The front of a prosthetic foot hinges at the ball. Its metal toe plate needs a cover that fills the shoe's toe box. Positions are from the hinge axis, x forward and z up.

- The plate's flat top is at z = -6. It is 81 mm wide at x = 7, tapers to the toes, and ends at x = 83.
- The plate has two 3.2 mm holes at x = 28, 24 mm either side of the middle, open from below. A 2.9 mm tapping screw stands 6.5 mm out of each.
- Hinge lugs reach x = 6. Spring legs lie on the plate as far as x = 17, within 15 mm of the middle.
- The fixed foot shell ends at x = -9 and rises to z = 21 there. The toe bends up by 60° and must not touch it.
- The cover takes the shoe's pressure, not the wearer's weight. Sweat and rain reach it.
- Five a year.

The cover is a free-form shape that carries little, and five a year justify no mould, so it is printed in PA12. The wall is nominally 2.2 mm. Underside and back are open: powder gets out, and the spring's legs get in.

The back edge decides the shape. An upright edge at x = 7, rising to z = 19, would swing at 60° to x = 7 × 0.5 - 19 × 0.87 = -13 and strike the foot shell. So the edge leans forward, from x = 7 at the plate to about x = 16 at the top, which swings only to about x = -8.

Two 8 mm columns stand over the plate's holes and run up into the roof. Their 2.3 mm pilot holes are 7.5 mm deep, 1 mm more than the screws reach. Seam lines are printed as grooves nominally 0.8 mm deep, and up to about 1.2 mm where the skin slopes and the wall is thicker too.

The model, in build123d:

```python
"""Toe shell. x runs forward and z up from the sole under the ankle; the hinge axis is at x = 114, z = 18."""

import math
from collections import namedtuple
from build123d import *

Z = Vector(0, 0, 1)
SIDES = (-1, 1)
Bore = namedtuple("Bore", "at way d depth kind blind sink cone pitch", defaults=("drill", False, None, None, None))
COARSE = {2.5: 0.45, 3: 0.5, 4: 0.7, 5: 0.8, 6: 1, 8: 1.25, 10: 1.5}
LEAD_IN = 0.4
DRILL_POINT = 140
REAM_STOCK = 0.2
SOLE_SIDE = [(-59, 31, 30), (5, 31, 200), (104, 45, 200), (197, 25, 29)]  # the sole is symmetric
TREAD = 2
PLATE_TOP = 12
SPLIT = 108
TOE_WALL = 2.2
SHELL_TOP = 62
TOE_ROOT = 100
TOES = [(12, 1, 1), (16.5, 0.975, 0.985), (21, 0.89, 0.95), (25.5, 0.76, 0.9), (30, 0.6, 0.83), (34, 0.44, 0.72), (37, 0.3, 0.56)]
TOE_SHELL_BACK = [(121, PLATE_TOP), (131, 39)]
SEAM_WIDTH, SEAM_DEPTH, WELT_R = 1.2, 0.8, 0.7
TOE_SEAMS = [*([(x, 10), (x, top)] for x, top in [(148, 21.2), (160, 21.2), (170, 21.2), (176, 32), (190, 17.5)]), [(124, 26), (146, 21.2)]]
TOE_APRON = [[(122, s * 19), (148, s * 21), (170, s * 24)] for s in SIDES]
TOE_WELT = TOES[2]  # the section where a seam runs round the toes
BOSS_D, TAPPING_PILOT, SHELL_SCREW_SEAT, SHELL_SCREW_LENGTH = 8, 2.3, 3, 9.5
TOE_SCREWS = [Bore((x, y, TREAD), Z, 3.2, PLATE_TOP - TREAD, sink=(6, PLATE_TOP - TREAD - SHELL_SCREW_SEAT)) for x, y in [(142, -24), (142, 24)]]


def rounded(corners):
    """A closed path from corners (x, y) or (x, y, radius). In a path, a point with a radius is reached by an arc, anticlockwise if it is positive."""
    path = []
    for before, corner, after in zip(corners[-1:] + corners[:-1], corners, corners[1:] + corners[:1]):
        if len(corner) == 2:
            path.append(corner)
            continue
        at, radius = Vector(corner[:2]), corner[2]
        back, on = (Vector(before[:2]) - at).normalized(), (Vector(after[:2]) - at).normalized()
        run = radius / math.tan(math.acos(back.dot(on)) / 2)
        start, end = at + back * run, at + on * run
        path += [(start.X, start.Y), (end.X, end.Y, math.copysign(radius, on.cross(back).Z))]
    return path


def face(path, plane=Plane.XY):
    """The face inside a path, on a plane."""
    edges = []
    for start, end in zip(path[-1:] + path[:-1], path):
        a, b = Vector(start[:2]), Vector(end[:2])
        if len(end) == 3:
            bulge = abs(end[2]) - math.sqrt(max(end[2] ** 2 - (b - a).length ** 2 / 4, 0))
            edges.append(Edge.make_three_point_arc(a, (a + b) / 2 + (b - a).normalized().cross(Z) * math.copysign(bulge, end[2]), b))
        elif (b - a).length > 1e-6:
            edges.append(Edge.make_line(a, b))
    return plane * Face(Wire(edges))


def both_sides(half):
    """The corners of a symmetric outline, from those of its left half."""
    return [(x, -y, *radius) for x, y, *radius in half] + half[::-1]


def level(z):
    return Plane.XY.offset(z)


def side(y):
    """The plane of x and z at y."""
    return Plane.XZ.offset(-y)


def turned(path):
    return face(path, Plane.XZ)


def pitch_of(bore):
    return bore.pitch or COARSE[bore.d]


def pilot_of(bore):
    """Diameter and depth of the drilled hole under a bore."""
    if bore.kind == "tap":
        return round(bore.d - pitch_of(bore), 2), bore.depth + 2 * pitch_of(bore) * bore.blind
    if bore.kind == "ream":
        return round(bore.d - REAM_STOCK, 1), bore.depth + 0.7 * bore.blind
    return bore.d, bore.depth


def mouth_of(bore):
    """Diameter of the countersink or lead-in at a bore's mouth."""
    return bore.cone or (bore.d + 2 * LEAD_IN if bore.kind in ("ream", "step", "slot") else bore.d)


def cutters(bores):
    """The solids that a list of bores takes away."""
    solids = []
    for bore in bores:
        sink_d, floor = bore.sink or (0, 0)
        pilot, deep = pilot_of(bore)
        path = [(0, 0), (sink_d / 2, 0), (sink_d / 2, floor)] if bore.sink else [(0, 0)]
        path += [(mouth_of(bore) / 2, floor), (bore.d / 2, floor + (mouth_of(bore) - bore.d) / 2), (bore.d / 2, bore.depth)]
        if bore.blind and bore.kind != "flat":
            path += [(pilot / 2, bore.depth), (pilot / 2, deep), (0, deep + pilot / 2 / math.tan(math.radians(DRILL_POINT / 2)))]
        else:
            path += [(0, bore.depth)]
        solids.append(Plane(origin=bore.at, z_dir=bore.way) * Solid.revolve(turned(path), 360, Axis.Z))
    return solids


def screw_bosses(bores):
    """Columns over the screws that hold a shell."""
    return [Solid.make_cylinder(BOSS_D / 2, SHELL_TOP + 10, Plane((*b.at[:2], -1))) for b in bores]


def screw_pilots(bores):
    return cutters([Bore(Vector(b.at) + Z * b.depth, Z, TAPPING_PILOT, SHELL_SCREW_LENGTH - SHELL_SCREW_SEAT + 1, "flat", True) for b in bores])


def seams(lines, core, plane=Plane.XZ):
    """What a shell's seams take away: thin walls through the foot, outside a core."""
    walls = []
    for line in lines:
        with BuildPart() as wall:
            with BuildSketch(plane):
                trace(Edge.make_spline([Vector(point) for point in line]), SEAM_WIDTH)
            extrude(amount=60, both=True)
            add(core, mode=Mode.SUBTRACT)
        walls.append(wall.part)
    return walls


def toe_section(z, length, width, wall):
    """The front of the sole's outline, drawn in toward the root of the toes."""
    (_, ball, _), (tip, half, radius) = SOLE_SIDE[2:]
    length, width = length - wall / (tip - TOE_ROOT), width - 2 * wall / (ball + half)
    return face(rounded(both_sides([(TOE_ROOT, ball * width), (TOE_ROOT + (tip - TOE_ROOT) * length, half * width, radius * width * math.sqrt(length))])), level(z - wall))


def toes(inset):
    """The toes' form, set in from their skin."""
    with BuildPart() as form:
        loft([toe_section(*row, inset) for row in TOES])
    return form.part


flank = [TOE_SHELL_BACK[0], (2 * SPLIT, PLATE_TOP), (2 * SPLIT, TOE_SHELL_BACK[1][1]), TOE_SHELL_BACK[1]]
with BuildPart() as room:
    add(toes(TOE_WALL))
    add(screw_bosses(TOE_SCREWS), mode=Mode.SUBTRACT)
path = Wire(toe_section(*TOE_WELT, 0).edges().sort_by(Axis.X)[1:])
with BuildPart() as welt:
    with BuildSketch(Plane(path @ 0, z_dir=path % 0)):
        Circle(WELT_R)
    sweep(path=path)
with BuildPart() as shell:
    add(toes(0))
    extrude(face(flank, side(0)), 60, both=True, mode=Mode.INTERSECT)
    add(welt.part, mode=Mode.SUBTRACT)
    for seam in [*seams(TOE_SEAMS, toes(SEAM_DEPTH)), *seams(TOE_APRON, toes(SEAM_DEPTH), Plane.XY)]:
        add(seam, mode=Mode.SUBTRACT)
    add(room.part, mode=Mode.SUBTRACT)
    add(screw_pilots(TOE_SCREWS), mode=Mode.SUBTRACT)

result = shell.part
```
